A slim servo hangs in its tray by this upper case, which also closes the gear train. From the centre of its joint face (y along, z up) it meets the lower case's lip, 9.6 × 28.3 mm and 0.5 high; 1.4 mm screws at x ±4.05, y ±13.5 that reach z 4.9; a 10 × 2.5 mm bearing at y 8.5, base z 6.8, entering from below under up to 165 N, with a 6 mm shaft through the roof and an arm turning above z 11.5; gear pins of 1.175, 1.175 and 0.975 mm at y 2.2, −3.2 and −8.6, ending at z 9.2, with gears up to z 6.25, 7.85 and 7.9, whose wheels are 8.46, 9.05 and 8.79 mm across and end at z 6.2, 7.8 and 3.1, the last with a 6.4 mm hub up to z 6.1; a 2.2 mm stop post at y 12.75 to 14.15, pushed sideways with 99 N; and 4.6 mm grommets 37.2 mm apart, seated from z 1.2. A label of 9.5 × 5.7 × 0.25 mm is glued into the roof at y −6.25, z 9.7. A pushrod pulls 74 N at z 14.75; 30,000 are needed yearly.

Everything inside opens downward, so one core can form the gear room, bearing seat, pin seats and screw pilots, and nothing is cut afterwards. That suits a moulding in PA6-GF30.

The bearing decides the width. It enters through a funnel from the joint face to a 9.97 mm seat, a light push fit, whose floor touches the outer ring alone. At 11.3 mm overall, a strip about 0.6 mm thick is left on each side; it fills from the full wall next to it. The pins get six-sided seats, 2% tight, in bosses whose ends take the gears' thrust.

A pull along the case tips it with 74 × 13.55 / 37.2 = 27 N on each lug. At 10.4 × 1.8 mm, a lug's root bends at about 17 MPa, and a 0.5 mm round eases the corner. A sideways pull twists the lugs and is to be tested.

Two cheeks on the end wall hold the stop post's back with 0.02 mm of play a side, so the post is pressed and not bent. Pilots of 1.15 mm take the screws.

The model, in CadQuery:

```python
"""Top case, with the centre of its joint face at x 0, y 0, z 17.8. All seats are moulded to size. On each side of the bearing a strip of the wall is only 0.6 thick; it fills from the full wall beside it."""

import math
import cadquery as cq

CASE_L, CASE_R = 30, 1.2
CASE_W = 11.3  # at the joint face: the least that leaves a wall beside the bearing that fills
WALL = 0.8
DRAFT = 0.6
SLOPE = math.tan(math.radians(DRAFT))
PLAY = 0.05  # a side, between mouldings that slip together
LEAD_IN, BLEND = 0.2, 0.15
SCREW_SEAT_Z = 0.7
SEAM_Z = 17.8
SCREW_X, SCREW_Y = 4.05, 13.5
CASE_SCREW_L = 22
SCREW_PILOT_D = 1.15
SCREW_BOSS_R = 1.5
CORNERS = [(sx * SCREW_X, sy * SCREW_Y) for sy in (-1, 1) for sx in (-1, 1)]
LEDGE_Z, ROOF_Z, CROWN_Z, BOSS_Z = 25.3, 27.3, 28.2, 29
ROOF = [(-CASE_L / 2, LEDGE_Z), (-13.5, LEDGE_Z), (-11.2, ROOF_Z), (2.6, ROOF_Z), (3.4, CROWN_Z), (13.8, CROWN_Z), (CASE_L / 2, 27)]
CEILING = [(-CASE_L / 2, 24.4), (-13.1, 24.4), (-10.8, 26.4), (CASE_L / 2, 26.4)]
BOSS_D, BOSS_BORE = 8.2, 6.4
LUG_Z, LUG_T, LUG_W, LUG_SPAN, LUG_R = 19, 1.8, 10.4, 42.4, 1
LUG_PITCH, LUG_HOLE_D, LUG_SLOT = 37.2, 4.6, 2.5
LUG_ROOT_R = 0.5
PAD_Y, PAD_L, PAD_W, PAD_Z, PAD_RIM = -6.25, 6.8, 10.6, 27.8, 0.4
LABEL_Z = 27.5
LIP_H = 0.5
POST_W = 2.2
POST_Z = 21.5
POST_PLAY, CHEEK_Y = 0.02, 13.45  # two cheeks of the top case back the post over its height


class Gear:
    """Involute spur teeth."""

    def __init__(self, module, teeth):
        self.module = module
        self.teeth = teeth

    @property
    def pitch_r(self):
        return self.module * self.teeth / 2


MODULE = 0.3
PINION_2, WHEEL_3 = Gear(MODULE, 7), Gear(MODULE, 29)
PINION_3, WHEEL_4 = Gear(MODULE, 9), Gear(MODULE, 27)
PINION_4, SECTOR = Gear(MODULE, 11), Gear(MODULE, 31)
OUTPUT_Y = 8.5
PIN_C_Y = OUTPUT_Y - SECTOR.pitch_r - PINION_4.pitch_r
PIN_B_Y = PIN_C_Y - WHEEL_4.pitch_r - PINION_3.pitch_r
PIN_A_Y = PIN_B_Y - WHEEL_3.pitch_r - PINION_2.pitch_r
PIN_A_D, PIN_D, PIN_TOP_Z = 1, 1.2, 27
PIN_PLAY = 0.025  # in the gears' bores, which close a little as the wheels are pressed on; it comes off the pins
PIN_GRIP = 0.02  # of the pin's diameter, across the flats of the six-sided seats
END_FLOAT = 0.1  # at each end of a gear
EDGE = 0.1


class Stage:
    """A compound gear. The pinion's teeth are turned down to a serrated seat, on which the wheel is pressed."""

    def __init__(self, y, bore, wheel_z, pinion_w, seat_l):
        self.y = y
        self.bore = bore
        self.wheel_z = wheel_z
        self.pinion_w = pinion_w
        self.seat_l = seat_l

    @property
    def length(self):
        return self.pinion_w + self.seat_l


GEAR_2 = Stage(PIN_A_Y, PIN_A_D, wheel_z=19.8, pinion_w=1.8, seat_l=1.35)
GEAR_3 = Stage(PIN_B_Y, PIN_D, wheel_z=24.4, pinion_w=3.15, seat_l=1.25)
GEAR_4 = Stage(PIN_C_Y, PIN_D, wheel_z=21.6, pinion_w=3.6, seat_l=2.45)
HUB_H = 4.1
PINION_2_TOP = GEAR_2.wheel_z + HUB_H + GEAR_2.pinion_w
PINION_3_Z = GEAR_3.wheel_z - GEAR_3.pinion_w
PINION_4_Z = GEAR_4.wheel_z - GEAR_4.pinion_w
UPPER_BEARING, UPPER_BEARING_Z = (6, 10, 2.5), 24.6
UPPER_SEAT_D = UPPER_BEARING[1] - 0.03
END_SHAKE = 0.1  # of the output, between the floors of the two seats


def rounded_rect(width, length, radius):
    return cq.Sketch().rect(width, length).vertices().fillet(radius)


def drafted_block(width, length, radius, z0, z1, x=0, y=0, draft=DRAFT):
    """A rounded block of the given size at z0 that narrows toward z1."""
    lean = abs(z1 - z0) * math.tan(math.radians(draft))
    near = rounded_rect(width, length, radius)
    far = rounded_rect(width - 2 * lean, length - 2 * lean, radius - lean)
    return (
        cq.Workplane(origin=(x, y, z0))
        .placeSketch(near, far.moved(cq.Location(cq.Vector(0, 0, z1 - z0))))
        .loft(ruled=True)
    )


def drafted_round(d, z0, z1, x=0, y=0, draft=DRAFT):
    """A boss or core pin of diameter d at z0 that narrows toward z1."""
    height = abs(z1 - z0)
    far_r = d / 2 - height * math.tan(math.radians(draft))
    return cq.Solid.makeCone(d / 2, far_r, height, cq.Vector(x, y, z0), cq.Vector(0, 0, z1 - z0))


def turned(profile, x=0, y=0):
    """The solid that a profile of (radius, z) corners sweeps about an upright axis."""
    return cq.Workplane("XZ").polyline(profile).close().revolve(360, (0, 0, 0), (0, 1, 0)).translate((x, y, 0))


def socket(d, z0, z1, x=0, y=0, lead_in=LEAD_IN):
    """A hole from its chamfered mouth at z0 to its floor at z1."""
    way = math.copysign(lead_in, z1 - z0)
    return turned([(0, z0), (d / 2 + lead_in, z0), (d / 2, z0 + way), (d / 2, z1), (0, z1)], x, y)


def seat_flats(bore):
    return (bore - PIN_PLAY) * (1 - PIN_GRIP)


def pin_seat(bore, z0, z1, y):
    """A six-sided seat for the pin of that bore. Its corners have room for what the flats give, so it grips without cracking."""
    flats = seat_flats(bore)
    mouth = [(0, z0), (flats / 2 + LEAD_IN, z0), (0, z0 + math.copysign(flats / 2 + LEAD_IN, z1 - z0))]
    return (
        cq.Workplane(origin=(0, y, z0))
        .polygon(6, flats / math.cos(math.pi / 6))
        .extrude(z1 - z0)
        .union(turned(mouth, y=y))
    )


GEAR_ROOM_W, GEAR_ROOM_L = CASE_W - 2 * WALL, CASE_L - 2 * WALL
TOP_BOSS_R = SCREW_BOSS_R - 0.1
BEARING_WAY_R = UPPER_BEARING[1] / 2 + 0.07
SEAT_TOP_Z = UPPER_BEARING_Z + UPPER_BEARING[2] + END_SHAKE
THRUST_A_Z, THRUST_B_Z, THRUST_C_Z = (z + END_FLOAT for z in (PINION_2_TOP, PINION_3_Z + GEAR_3.length, PINION_4_Z + GEAR_4.length))


def post_cheeks():
    """A pad on the top case's end wall, slotted for the stop post"""
    foot_z, half = SEAM_Z + LIP_H + PLAY, POST_W / 2 + POST_PLAY
    side = [(half + 0.3, foot_z), (half - (foot_z + 0.3 - SEAM_Z) * SLOPE, foot_z + 0.3), (half - (POST_Z - SEAM_Z) * SLOPE, POST_Z + END_FLOAT)]
    slot = cq.Workplane("XZ").polyline(side + [(-x, z) for x, z in reversed(side)]).close().extrude(-CASE_L)
    return drafted_block(2 * SCREW_X, 2, 0.2, foot_z, ROOF_Z, y=CHEEK_Y + 1, draft=-DRAFT).cut(slot)


def bearing_way():
    """A funnel from the seam to the upper bearing's seat, whose floor touches the outer ring alone"""
    seat_r, relief_r = UPPER_SEAT_D / 2, UPPER_BEARING[1] / 2 - 0.5
    mouth_z, seat_z = SEAM_Z + 0.25, UPPER_BEARING_Z + EDGE
    # toward the gears, where the housing is thick, the seat's mouth has a full chamfer
    chamfer = turned([(0, THRUST_C_Z), (seat_r + 0.4, THRUST_C_Z), (seat_r - 0.1, seat_z + 0.1), (0, seat_z + 0.1)], y=OUTPUT_Y)
    chamfer = chamfer.intersect(cq.Workplane().box(GEAR_ROOM_W - 2 * LEAD_IN, 2 * OUTPUT_Y, BOSS_Z, centered=(True, True, False)))
    funnel = turned([(0, SEAM_Z), (BEARING_WAY_R + 0.1, SEAM_Z), (BEARING_WAY_R, mouth_z), (BEARING_WAY_R - (THRUST_C_Z - mouth_z) * SLOPE, THRUST_C_Z),
                     (seat_r, seat_z), (seat_r, SEAT_TOP_Z), (relief_r, SEAT_TOP_Z), (relief_r, SEAT_TOP_Z + 0.2), (BOSS_BORE / 2, SEAT_TOP_Z + 0.2),
                     (BOSS_BORE / 2, BOSS_Z), (0, BOSS_Z)], y=OUTPUT_Y)
    return chamfer.union(funnel)


def gear_room():
    """The inside of the top case, all of it drawn from below"""
    room = (
        cq.Workplane("YZ")
        .polyline([(-CASE_L / 2, SEAM_Z), (CASE_L / 2, SEAM_Z), *reversed(CEILING)])
        .close()
        .extrude(CASE_W, both=True)
        .intersect(drafted_block(GEAR_ROOM_W, GEAR_ROOM_L, 0.4, SEAM_Z, ROOF_Z))
    )
    # lead-in for the lip
    room = room.union(drafted_block(GEAR_ROOM_W + 2 * BLEND, GEAR_ROOM_L + 2 * BLEND, 0.6, SEAM_Z, SEAM_Z + 0.3, draft=35))
    # screw bosses, and the cheeks between two of them
    for x, y in CORNERS:
        room = room.cut(drafted_round(2 * TOP_BOSS_R, SEAM_Z, ROOF_Z, x, y, draft=-DRAFT))
    room = room.cut(post_cheeks())
    # bearing housing, and the saddle in which pin C lies beside wheel 3
    housing = (
        cq.Sketch()
        .push([(0, OUTPUT_Y)])
        .circle(UPPER_BEARING[1] / 2 + WALL)
        .reset()
        .push([(0, OUTPUT_Y + CASE_L / 4)])
        .rect(CASE_W, CASE_L / 2)
        .reset()
        .push([(0, PIN_C_Y - 0.3 + 1)])
        .rect(2.8, 2)
        .reset()
        .clean()
    )
    room = room.cut(cq.Workplane(origin=(0, 0, THRUST_C_Z)).placeSketch(housing).extrude(ROOF_Z - THRUST_C_Z))
    # bosses for the pins; their ends take the gears' thrust
    for y, z in ((PIN_A_Y, THRUST_A_Z), (PIN_B_Y, THRUST_B_Z), (PIN_C_Y, THRUST_B_Z)):
        room = room.cut(cq.Workplane(origin=(0, y, z)).circle(1.4).extrude(ROOF_Z - z))
    for gear, z in ((GEAR_2, THRUST_A_Z), (GEAR_3, THRUST_B_Z), (GEAR_4, THRUST_C_Z)):
        room = room.union(pin_seat(gear.bore, z, PIN_TOP_Z + PLAY, gear.y))
    return room.union(bearing_way())


def pilot_holes():
    return [socket(SCREW_PILOT_D, SEAM_Z, SCREW_SEAT_Z + CASE_SCREW_L + 0.6, x, y, lead_in=0.15) for x, y in CORNERS]


def lug_blends():
    """The rounds between the lugs' top faces and the end walls."""
    top = LUG_Z + LUG_T
    root = cq.selectors.BoxSelector((-CASE_W / 2, -CASE_L / 2, top - 0.01), (CASE_W / 2, CASE_L / 2, top + 0.01))
    return (
        cq.Workplane(origin=(0, 0, LUG_Z))
        .rect(2 * CASE_W, LUG_SPAN)
        .extrude(LUG_T)
        .union(drafted_block(CASE_W, CASE_L, CASE_R, LUG_Z, BOSS_Z))
        .edges(root)
        .fillet(LUG_ROOT_R)
        .intersect(
            cq.Workplane(origin=(0, 0, top - LUG_ROOT_R))
            .box(LUG_W - 4 * BLEND, CASE_L + 3 * LUG_ROOT_R, 3 * LUG_ROOT_R, centered=(True, True, False))
        )
    )


def lugs():
    """Both mounting lugs, as one plate through the case."""
    holes = (
        cq.Workplane(origin=(0, 0, LUG_Z))
        .rarray(1, LUG_PITCH, 1, 2)
        .circle(LUG_HOLE_D / 2)
        .extrude(LUG_T)
    )
    slots = (
        cq.Workplane(origin=(0, 0, LUG_Z))
        .rarray(1, LUG_SPAN, 1, 2)
        .rect(LUG_SLOT, LUG_SPAN - LUG_PITCH)
        .extrude(LUG_T)
    )
    return (
        cq.Workplane(origin=(0, 0, LUG_Z))
        .rect(LUG_W, LUG_SPAN)
        .extrude(LUG_T)
        .edges("|Z")
        .fillet(LUG_R)
        .cut(holes)
        .cut(slots)
        .edges("|Z")
        .filter(lambda e: abs(abs(e.Center().x) - LUG_SLOT / 2) < 0.01)
        .fillet(0.2)
        .faces(">Z")
        .edges()
        .fillet(BLEND)
    )


# roof line, run across the drafted walls
case = (
    cq.Workplane("YZ")
    .polyline([(-CASE_L / 2, LUG_Z), (CASE_L / 2, LUG_Z), *reversed(ROOF)])
    .close()
    .extrude(CASE_W, both=True)
    .edges("|X")
    .filter(lambda e: abs(e.Center().y) < CASE_L / 2 - 0.01)
    .fillet(0.6)
    .intersect(drafted_block(CASE_W, CASE_L, CASE_R, LUG_Z, BOSS_Z))
)
walls = case.faces().filter(lambda f: abs(f.normalAt().z) < 0.1)
case = walls.edges().filter(lambda e: e.BoundingBox().zmin > LEDGE_Z - 1).fillet(0.25)
case = case.union(
    cq.Workplane(origin=(0, 0, SEAM_Z)).placeSketch(rounded_rect(CASE_W, CASE_L, CASE_R)).extrude(LUG_Z - SEAM_Z)
)
case = case.union(lugs()).union(lug_blends())
# pad and recess for the label
case = case.union(
    cq.Workplane(origin=(0, PAD_Y, PAD_Z)).placeSketch(rounded_rect(PAD_W, PAD_L, PAD_RIM)).extrude(-1)
)
# low crowns over pins B and C, and the boss round the output
for y, d, z in ((PIN_B_Y, 3.8, LABEL_Z), (PIN_C_Y, 2.2, ROOF_Z + 0.3)):
    case = case.union(cq.Workplane(origin=(0, y, z)).circle(d / 2).extrude(-1))
case = case.union(
    turned([(0, ROOF_Z), (BOSS_D / 2, ROOF_Z), (BOSS_D / 2, BOSS_Z - 0.2), (BOSS_D / 2 - 0.2, BOSS_Z), (0, BOSS_Z)], y=OUTPUT_Y)
)
case = case.cut(
    cq.Workplane(origin=(0, PAD_Y, LABEL_Z))
    .placeSketch(rounded_rect(PAD_W - 2 * PAD_RIM, PAD_L - 2 * PAD_RIM, 0.2))
    .extrude(1)
)
case = case.cut(gear_room())
for hole in pilot_holes():
    case = case.cut(hole)

result = case
```
